If the power fails, a valve is shifted by hand through a pin in the end of its solenoid. Distances run outward from the inner face of the steel plug that guides the pin.

- Plug: a recess 13 mm across and 2 deep, then a 5.5 mm bore to 22.3 mm. The pin goes in from inside and must not come out.
- Seal: one 3.8 x 1 mm O-ring, which must stay in the bore over the whole 7.5 mm of inward travel.
- A button with a 4 mm hole is fixed on outside. Its inner face is at 29.8 mm, and the hole is 4.2 mm long.
- Inside, the armature's face starts 4 mm away. It has a 9 mm pocket in the middle, from which a spring 8.5 mm across presses on the pin. Two 3 mm oilways, centred 8 mm off the axis, must stay open.
- Hand load: 250 N. Oil inside reaches 210 bar.
- Yearly need: 100,000.

The pin is turned from brass C360, which cuts fast, slides in steel without seizing and is not magnetic, so the armature cannot stick to it.

- **Head:** 12 mm across and 2 thick, it fills the recess's depth. It bears on the armature 1.5 mm beyond the pocket's edge all round, yet stays 0.5 mm clear of the oilways. It also holds the pin in: at 210 bar the oil pushes with 21 x π/4 x 5.5² = 499 N.
- **Stem:** 5.45 mm, a slip fit in the bore.
- **Groove:** 3.8 mm across and 1.4 wide, it squeezes the O-ring from 1 to 0.85 mm. It starts 18 mm from the inner end and moves in to 10.5 mm, so the ring never leaves the bore. This is the thinnest section: 250 N on 11.3 mm² is 22 N/mm².
- **Outer end:** a 4.03 mm spigot takes the button as a press fit. The shoulder behind it, not the press fit, carries any push on the button.

**The pin cannot be pushed in by hand at 210 bar:** the oil's 499 N is twice the hand load. 250 N balances only 250 / 23.8 = 10.5 N/mm², or 105 bar, before any spring is overcome. The spool is hardest to shift where the oil flowing past it holds it back with 100 N; there the solenoid pulls with 160 N to overcome this and the springs, and the hand must do the same. At 30 bar the oil takes 71 N and leaves 179 N: the 160 N, and 19 N for the O-ring's friction and the pin's own spring. Before release, the valve's instructions must therefore say that the tank line, whose pressure the solenoid shares, is to be let down to 30 bar or less before the button is pushed.

CAD program (build123d, mm):

```python
"""Override pin."""

from build123d import *

STROKE = 3.5
BREAK = 0.5
PLAY = 0.05
PRESS = 0.03
CAN_L = 73.5
NUT_L = 28.5
POLE_Z = 26
SHIM_T = 0.2
ARMATURE_L = 33.5
FREE_TRAVEL = STROKE + 0.5  # behind the armature
STEM_D = 5.5  # the oil pushes on this area: by hand only with the tank line at 30 bar or less, as the valve's instructions must say
STEM_SPIGOT = 4
HEAD_D = 12
HEAD_T = 2
STEM_GROOVE_D, STEM_GROOVE_W, STEM_GROOVE_Z = 3.8, 1.4, 18
BUTTON_T = 5
DIMPLE_DEPTH = 0.8
ARMATURE_Z = POLE_Z + STROKE + SHIM_T
PLUG_Z = ARMATURE_Z + ARMATURE_L + FREE_TRAVEL
BUTTON_Z = CAN_L + NUT_L - BUTTON_T
STEM_L = BUTTON_Z - PLUG_Z
OVERRIDE_L = STEM_L + BUTTON_T - DIMPLE_DEPTH
UPRIGHT = (Align.CENTER, Align.CENTER, Align.MIN)


def rod(d, z0, z1, mode=Mode.ADD):
    with Locations((0, 0, z0)):
        Cylinder(d / 2, z1 - z0, align=UPRIGHT, mode=mode)


with BuildPart() as pin:
    rod(HEAD_D, 0, HEAD_T)
    rod(STEM_D - PLAY, HEAD_T, STEM_GROOVE_Z)
    rod(STEM_GROOVE_D, STEM_GROOVE_Z, STEM_GROOVE_Z + STEM_GROOVE_W)
    rod(STEM_D - PLAY, STEM_GROOVE_Z + STEM_GROOVE_W, STEM_L)
    rod(STEM_SPIGOT + PRESS, STEM_L, OVERRIDE_L)
    chamfer(pin.edges().sort_by(Axis.Z)[-1], BREAK / 2)

result = pin.part
```
